Needed: a bottom cover for a swivelling machine body, which keeps felt and grit off its gears and places four support rollers. Datum: swivel axis, and underside of the floor plate above; front is -x.
- Fixed base below: top at -10 mm.
- Rollers 16 x 8 mm on radial pins 4 x 24 mm, axes at -2 mm; radius 138 front and rear, 96 at the sides. The plate takes their upward load.
- Plate holes, 3.8 mm: (-122, ±44), (122, -44), (±40, ±95).
- Hub: 42 mm across, down to -5. The base's pivot rises into it through the cover: 28 mm across up to -7, then 22.
- Gear sector on the base: radius 47 to 73, 28.75° either side of +x, up to -2.5. Pinion: 20 mm across, at radius 81. The swing of 25° each way must stop just beyond.
- Body skin inside: 120 mm to each side, 189 ahead, 201 behind at the foot and 210 at +22, ends rounded.
- Under the front slot the skin is open, 124.8 mm wide at the foot and 113.6 from +13 up; close it up to +21.
- 4,000 a year.

A wide, shallow cover with many small seats is a moulding, here in PC-ABS. The floor is 2 mm thick and starts 2 mm above the base. A rim rises 30 mm inside the skin, and thins upward for draft. At its foot it has 0.4 mm of play at the sides, but 1.7 mm at the rear, where the skin leans out and leaves 11 mm at the rim's top.

Each roller pin lies in an open-topped saddle, 4 mm deep. The floor plate closes the saddles, so the pins need no clips, and the rollers push on metal instead of plastic. Seven bosses, 7.2 mm across, take thread-forming screws from above.

The gears need a window: an arc from radius 44 to 76, with round openings for hub and pinion. It ends 55.75° either side of +x. The sector's ends meet it after 55.75 - 28.75 = 27° of swing, so the window is also the stop, 2° past the working range.

At the front the rim gives way to a raised lip under the slot. It fits the gap at the foot, with 0.4 mm to each side. Its sides lean in with the gap up to +12.7, where they are 112.8 mm apart, and from there rise almost upright, with 1.3° of draft, to square top corners. At +21 it is 112.4 mm wide and leaves 0.6 mm at each end. With sides that leaned in all the way, and top corners rounded by 5 mm, it would be only 104.7 mm wide there and leave 4.4 mm open at each end.

CAD program (CadQuery, mm):

```python
"""Tray. Here z is measured from the ground; the floor plate's underside is at z = 34."""

import cadquery as cq
from math import cos, radians, sin

WALL = 2.5
DRAFT = 1
PILOT = 2.3
BOSS_D = 6.6
SKIN_ROWS = [(20, -192, -72, 112, 202, 122.5), (60, -191.5, -72, 117, 213, 122.5), (110, -190.5, -72, 117, 211, 122.5),
             (220, -188.5, -72, 112, 202, 122.5), (290, -186.5, -72, 111, 200, 121.8), (350, -181.5, -74, 110, 198, 120.9),
             (390, -171, -80, 110, 196.5, 120.3), (420, -158, -88, 110, 195, 119.85), (436, -153, -91, 110, 194, 119.6),
             (452, -151, -92, 110, 193, 119.35)]
SKIRT_Z = 26
LIP = [(-62, SKIRT_Z), (62, SKIRT_Z), (56.4, 46.7), (56.2, 55.5), (-56.2, 55.5), (-56.4, 46.7)]  # follows the gap in the skin
LIP_X, TRAY_TOP, TRAY_WALL = -192.5, 56, 2
SWIVEL_RANGE = 25
HUB_D = 42
ROLLER_W = 8
ROLLER_PIN = (4, 24)
ROLLERS = [(138, 0), (96, 90), (138, 180), (96, 270)]  # radius, angle
MODULE = 1
PINION_TEETH = 18
WHEEL_TEETH = 144
SECTOR_TEETH = 23
CENTRES = MODULE * (PINION_TEETH + WHEEL_TEETH) / 2
SECTOR_IN = 47
FLOOR_Z = 34
TRAY_SCREWS = [(x, y) for x in (-122, 122) for y in (-44, 44)][:3] + [(-40, 95), (-40, -95), (40, 95), (40, -95)]


def polar(r, angle):
    return r * cos(radians(angle)), r * sin(radians(angle))


def skin_row(z):
    """Plan sizes of the skin at a height, on curves through the rows that never overshoot them."""
    rates = [[(v - u) / (b[0] - a[0]) for u, v in zip(a, b)] for a, b in zip(SKIN_ROWS, SKIN_ROWS[1:])]
    slopes = [rates[0], *([2 * p * q / (p + q) if p * q > 0 else 0 for p, q in zip(a, b)] for a, b in zip(rates, rates[1:])), rates[-1]]
    k = max(i for i, row in enumerate(SKIN_ROWS[:-1]) if row[0] <= z)
    h = SKIN_ROWS[k + 1][0] - SKIN_ROWS[k][0]
    t = (z - SKIN_ROWS[k][0]) / h
    _, front, start, end, rear, half = [(1 + 2 * t) * (1 - t) ** 2 * a + t * (1 - t) ** 2 * h * p + t * t * (3 - 2 * t) * b + t * t * (t - 1) * h * q
                                        for a, b, p, q in zip(SKIN_ROWS[k], SKIN_ROWS[k + 1], slopes[k], slopes[k + 1])]
    return front, start, end, rear, half


def corner_poles(front, start, end, rear, half):
    """Control points of the front and the rear corner; the rear leans in from the middle for draft."""
    a, b = start - front, rear - end
    return ([(front, 0), (front, 0.45 * half), (front, 0.72 * half), (front + 0.22 * a, half), (front + 0.55 * a, half), (start, half)],
            [(end, half), (end + 0.45 * b, half), (end + 0.8 * b, half), (rear - 2, 0.68 * half), (rear - 1.3, 0.42 * half), (rear, 0)])


def plan(z, sizes):
    nose, tail = corner_poles(*sizes)
    edges = []
    for s in (1, -1):
        a, b = ([cq.Vector(x, s * y, z) for x, y in poles] for poles in (nose, tail))
        runs = [a, [a[-1], b[0]], b]
        edges += [cq.Edge.makeBezier(run[::s]) if len(run) > 2 else cq.Edge.makeLine(*run[::s]) for run in runs[::s]]
    return cq.Wire.assembleEdges(edges)


def plan_inset(sizes, by):
    return sizes[0] + by, sizes[1], sizes[2], sizes[3] - by, sizes[4] - by


def plan_prism(sizes, z0, z1, inset0, inset1):
    wires = [plan(z0, plan_inset(sizes, inset0)), plan(z1, plan_inset(sizes, inset1))]
    return cq.Workplane(obj=cq.Solid.makeLoft(wires, True))


sizes, top, clear = (skin_row(TRAY_TOP)[0], *skin_row(SKIRT_Z - 4)[1:]), SKIRT_Z + TRAY_WALL, WALL + 0.4
part = plan_prism(sizes, SKIRT_Z, TRAY_TOP, clear, clear + 0.5)
part = part.cut(plan_prism(sizes, top, TRAY_TOP + 1, clear + 2.4, clear + 2.05))
part = part.cut(
    cq.Workplane("YZ", origin=(-200, 0, 0))
    .polyline([(-64, top), (64, top), (66, TRAY_TOP + 1), (-66, TRAY_TOP + 1)]).close()
    .extrude(30)
)

# the lip under the slot
lip = (
    cq.Workplane("XZ", origin=(0, 70, 0))
    .polyline([(LIP_X, SKIRT_Z), (LIP_X + 11, SKIRT_Z), (LIP_X + 11, top - 0.2), (LIP_X + 3.2, top - 0.2), (LIP_X + 2.8, 56), (LIP_X + 0.9, 56)]).close()
    .extrude(140)
)
part = part.union(lip.intersect(cq.Workplane("YZ", origin=(-200, 0, 0)).polyline(LIP).close().extrude(30)))

bosses = cq.Workplane("XY", origin=(0, 0, top)).pushPoints(TRAY_SCREWS).circle(BOSS_D / 2 + 0.3).extrude(FLOOR_Z - top, taper=DRAFT)
pilots = cq.Workplane("XY", origin=(0, 0, SKIRT_Z)).pushPoints(TRAY_SCREWS).circle(PILOT / 2).extrude(FLOOR_Z - SKIRT_Z)
part = part.union(bosses).cut(pilots)

# saddles for the roller pins
saddle = cq.Workplane("XY", origin=(0, 0, top)).rect(29.2, 8.6).extrude(FLOOR_Z - top, taper=DRAFT)
# the YX plane faces down, with y as its first coordinate
pin_slot = cq.Workplane("YX", origin=(0, 0, FLOOR_Z)).rect(4.3, ROLLER_PIN[1] + 0.6).extrude(ROLLER_PIN[0], taper=DRAFT)
window = cq.Workplane("YX", origin=(0, 0, FLOOR_Z)).rect(18, ROLLER_W + 0.9).extrude(FLOOR_Z - SKIRT_Z, taper=DRAFT)
for r, a in ROLLERS:
    placed = [tool.translate((r, 0, 0)).rotate((0, 0, 0), (0, 0, 1), a) for tool in (saddle, pin_slot, window)]
    part = part.union(placed[0]).cut(placed[1]).cut(placed[2])

# openings for the hub and the swivel gears; the arc's ends are the swivel's stops
reach = SWIVEL_RANGE + 2 + SECTOR_TEETH * 180 / WHEEL_TEETH
inner, outer = SECTOR_IN - 3, CENTRES - 5
sector = (
    cq.Workplane("XY", origin=(0, 0, SKIRT_Z))
    .moveTo(*polar(inner, -reach))
    .lineTo(*polar(outer, -reach))
    .threePointArc((outer, 0), polar(outer, reach))
    .lineTo(*polar(inner, reach))
    .threePointArc((inner, 0), polar(inner, -reach))
    .close()
    .extrude(TRAY_WALL)
)
hub = cq.Workplane("XY", origin=(0, 0, SKIRT_Z)).circle(HUB_D / 2 + 2).extrude(TRAY_WALL)
pinion = cq.Workplane("XY", origin=(CENTRES, 0, SKIRT_Z)).circle(13).extrude(TRAY_WALL)
part = part.cut(sector.union(pinion)).cut(hub)

result = part
```
